A revolving grip has to be carried on the face of a handwheel, 36 mm from its axis.

- Handwheel: 15 mm thick, with an M10 x 1.5 thread right through. Nothing may come out at the back, where a dial sits close behind.
- Grip: 66 mm long, 14 mm across at its inner end, with a 10.2 mm bore 39.6 mm long that opens to 13.5 mm beyond. It must spin freely with a little end play.
- An M6 x 12 screw and a 12 mm washer, 1.6 thick, retain the grip from its outer end.
- Fingers need about 10 mm between the grip and the handwheel.
- Hand force: 120 N at the grip's middle.
- It is tightened by spanner and must not unscrew in use.
- 1,500 a year.

Thread, spacer and axle can be one turned piece, which saves a joint where the bending is greatest. I use 16 mm free-cutting steel bar, chromed.

The spacer is 11 mm high and keeps the fingers off the handwheel. Two flats, 14 mm across and 5 long, take the spanner. The axle is 10 mm in diameter and 40 long, 0.4 more than the grip's bore, so the washer tightens on the axle and leaves the grip free. Its end is tapped M6, 14 deep.

The M10 thread is 10 mm long and stays inside the 15 mm handwheel. An 8 mm undercut lets the spacer seat firmly. That is the weakest section: 120 N × 47 mm over 50 mm³ is about 110 MPa, which this steel carries. Thread lock keeps the stud from unscrewing.

The model, in OpenSCAD:

```openscad
// Handle stud. Thread, collar and the grip's axle in one.

$fn = 96;
eps = 0.01;

CRANK_THREAD = 10;
STUD_D = 16;
STUD_H = 11;
STUD_THREAD_L = 10;  // the stud ends short of the open mouth of its hole
STUD_AF = 14;        // spanner flats
STUD_FLAT_L = 5;
AXLE_D = 10;
AXLE_L = 40;
AXLE_THREAD = 6;
AXLE_HOLE = 14;
AXLE_END = STUD_H + AXLE_L;
RELIEF_D = 8;        // diameter and width of the thread's undercut
RELIEF_W = 2.5;

// The half section of a round piece, from its outline as [diameter, z].
module half_section(outline) {
    polygon([for (p = outline) [p[0] / 2, p[1]]]);
}

// The groove between a thread and its shoulder, in the half section.
module undercut(floor_d, width, shoulder) {
    translate([floor_d / 2, shoulder - width])
        square([STUD_D, width]);
}

// What is milled off a round piece to leave two spanner flats.
module flats(across, start, length) {
    for (angle = [0, 180])
        rotate([0, 0, angle])
            translate([across / 2, -across, start - eps])
                cube([across, 2 * across, length + eps]);
}

STUD_OUTSIDE = [
    [CRANK_THREAD - 2, -STUD_THREAD_L],
    [CRANK_THREAD, 1 - STUD_THREAD_L],
    [CRANK_THREAD, 0],
    [STUD_D, 0],
    [STUD_D, STUD_H - 0.5],
    [STUD_D - 1, STUD_H],
    [AXLE_D, STUD_H],
    [AXLE_D, AXLE_END - 0.3],
    [AXLE_D - 0.6, AXLE_END]
];

module stud() {
    difference() {
        rotate_extrude()
            difference() {
                half_section(concat([[0, -STUD_THREAD_L]], STUD_OUTSIDE, [[0, AXLE_END]]));
                undercut(RELIEF_D, RELIEF_W, 0);
            }
        flats(STUD_AF, 0, STUD_FLAT_L);
        translate([0, 0, AXLE_END - AXLE_HOLE])
            cylinder(d = AXLE_THREAD, h = AXLE_HOLE + eps);
    }
}

stud();
```
